A jack's toe stage rises 105 mm inside a mast, and this is its right-hand side member; x runs forward, z up, and v is the distance from the jack's middle. A 50 mm cylinder at x = −76 stands inside it, and its rod pushes a cap at z = 186, held by M8 screws at x = −94 and −61, v = 35. In front, a 12 mm yoke (x −48 to −36, z 84 to 160, v up to 42), held by M6 screws at z = 110 and 138, v = 35, brings half of a 25 kN peak load down from a toe that reaches forward to x = 28. The mast offers a flat face at v = 42.5 with a groove from x = −98.1 to −57.9 that reaches out to v = 54.2, lined by 10 mm guide bars on this part (M3 screws at x = −93, z = 52 and 131, and at x = −63, z = 72 and 151), and ends at z = 186; its floor tops out at z = 37 but is notched from x = −105 to −70.5 down to 17. Make 60 a year.

The cheek lifts the yoke, guides the stage and hangs from the cap, and its web has 17.5 mm between cylinder and mast. It is milled from 42CrMo4, inner face first, then the tongue.

The web is 15 mm thick, v = 27 to 42. A 20 mm wide tongue stands 11.5 mm out of it and backs a guide bar on each flank.

A heel reaches down through the floor's notch to z = 17. At full stroke 186 − (17 + 105) = 64 mm stay in the mast; ending at the floor would leave 44.

The yoke stands on a ledge at z = 84, so its screws don't carry the load's weight: 12,500 N / (12 x 15 mm²) = 69 MPa. They do hold its tilt: the toe's tip lies 70 mm ahead of the ledge's middle, and the screws on average 87 mm above the cheek's lower front edge, so the four pull with 25 x 70 / 87 = 20 kN. That is 5 kN or 250 MPa in each M6, which class 8.8 bears. A rounded relief behind the ledge lets the yoke seat squarely. Each cap screw takes 25 / 4 = 6.3 kN. The web stays solid behind the tongue. At full stroke, 25 kN at the toe's tip, 104 mm ahead of the rod, press on each tongue with at least 25 x 104 / 64 / 2 = 20 kN. Spread over 30 mm, that shears the tongue's root with 20,000 / (20 x 30) = 33 MPa and, 6 mm out, bends it with 20,000 x 6 / (30 x 20² / 6) = 60 MPa. The tilt presses as hard on the tongue's lower end, and in the heel that is only 10 mm wide: 20,000 / (10 x 30) = 67 MPa in shear and 20,000 x 6 / (30 x 10² / 6) = 240 MPa in bending, below the steel's yield at about 700. A window 18 x 94 mm there would save 0.2 kg and miss every thread, but it would leave the tongue on two strips only 1 mm wide, sheared with 20,000 / (2 x 1 x 30) = 333 MPa. The steel yields in shear at about 400, and the tongue's tipping and the sharp corners would come on top.

The part in CadQuery (millimetres):

```python
"""Toe cheek right. The jack's middle lies at y = 133.5, and v runs from there toward -y."""

from math import radians, tan
import cadquery as cq

SIDE_IN = 219
SLOT_Y = 48
JACK_Y = (SLOT_Y + SIDE_IN) / 2
JACK_DROP = 16
JACK_HALF = 82
CHEEK_OUT = 42
CHEEK_IN = 27
TOE_SCREW_V = 35
FACE_BACK = -36
FOOT_Z = JACK_DROP
CHEEK_TOP = 186
JACK_TOP = 200
HEEL_Z = FOOT_Z + 1
FLOOR_TOP = 37
TONGUE_X = (-98, -58)
TOE_BACK = -104
HEEL_FRONT = -78
GIB_W = 10
GIB_H = 12
GIB_HOLES = (35, 114)
TONGUE_OUT = CHEEK_OUT + GIB_H
YOKE_BACK = -48
YOKE_Z = (84, 160)
CLEAR = 0.5
PITCH = {3: 0.5, 6: 1, 8: 1.25}


def tapped_holes(d, length, seats, spots):
    """Blind tapped holes for a row of like screws, with the heads' seats on the workplane."""
    pitch = PITCH[d]
    depth = length + 1.6 * pitch
    core = round(d - pitch, 1)
    end = depth + 2 * pitch
    hole = (
        cq.Workplane("XZ")
        .polyline([
            (0, 0), (d / 2, 0), (d / 2, -depth), (core / 2, -depth),
            (core / 2, -end), (0, -end - core / 2 / tan(radians(70))),
        ])
        .close()
        .revolve(360, (0, 0, 0), (0, 1, 0))
        .val()
    )
    return seats.pushPoints(spots).eachpoint(lambda place: hole.moved(place), True)


TOE_GIBS = [(TONGUE_X[0] + GIB_W / 2, HEEL_Z), (TONGUE_X[1] - GIB_W / 2, FLOOR_TOP)]  # middle, lower end


def make_toe_cheek_right():
    """Its heel reaches down through the mast's floor, so that 64 of the tongue stay in the mast at full stroke."""
    relief = YOKE_BACK - 7
    cheek = (
        cq.Workplane("XZ", origin=(0, JACK_Y - CHEEK_IN, 0))
        .polyline([
            (TOE_BACK, HEEL_Z), (HEEL_FRONT, HEEL_Z), (HEEL_FRONT, FLOOR_TOP),
            (FACE_BACK, FLOOR_TOP), (FACE_BACK, YOKE_Z[0]),
            (relief, YOKE_Z[0]), (relief, YOKE_Z[0] + 14), (YOKE_BACK, YOKE_Z[0] + 14),
            (YOKE_BACK, CHEEK_TOP), (TOE_BACK, CHEEK_TOP),
        ])
        .close()
        .extrude(TONGUE_OUT - CLEAR - CHEEK_IN)
    )

    # The inner corners of the heel and the yoke's relief
    cheek = (
        cheek.edges("|Y")
        .edges(cq.selectors.BoxSelector(
            (HEEL_FRONT - 1, JACK_Y - TONGUE_OUT, FLOOR_TOP - 1),
            (relief + 1, JACK_Y - CHEEK_IN, YOKE_Z[0] + 15),
        ))
        .fillet(6.5)
    )

    for x0, x1 in ((TOE_BACK, TONGUE_X[0] + GIB_W), (TONGUE_X[1] - GIB_W, FACE_BACK)):
        cheek = cheek.cut(
            cq.Workplane("XY")
            .box(x1 - x0, JACK_HALF - CHEEK_OUT, JACK_TOP, centered=False)
            .translate((x0, JACK_Y - JACK_HALF, 0))
        )

    # No lightening behind the tongue: its whole root carries the guide's load
    screw_y = JACK_Y - TOE_SCREW_V
    toe_cap_holes = tapped_holes(
        8, 20, cq.Workplane("XY", origin=(0, 0, JACK_TOP - 8.5)), [(-94, screw_y), (-61, screw_y)]
    )
    yoke_holes = tapped_holes(
        6, 20, cq.Workplane("YZ", origin=(FACE_BACK - 6.5, 0, 0)), [(screw_y, 110), (screw_y, 138)]
    )
    toe_gib_holes = tapped_holes(
        3, 16, cq.Workplane("XZ", origin=(0, JACK_Y - (TONGUE_OUT - 3.5), 0)),
        [(x, z + up) for x, z in TOE_GIBS for up in GIB_HOLES],
    )
    return cheek.cut(toe_cap_holes).cut(yoke_holes).cut(toe_gib_holes)


result = make_toe_cheek_right()
```
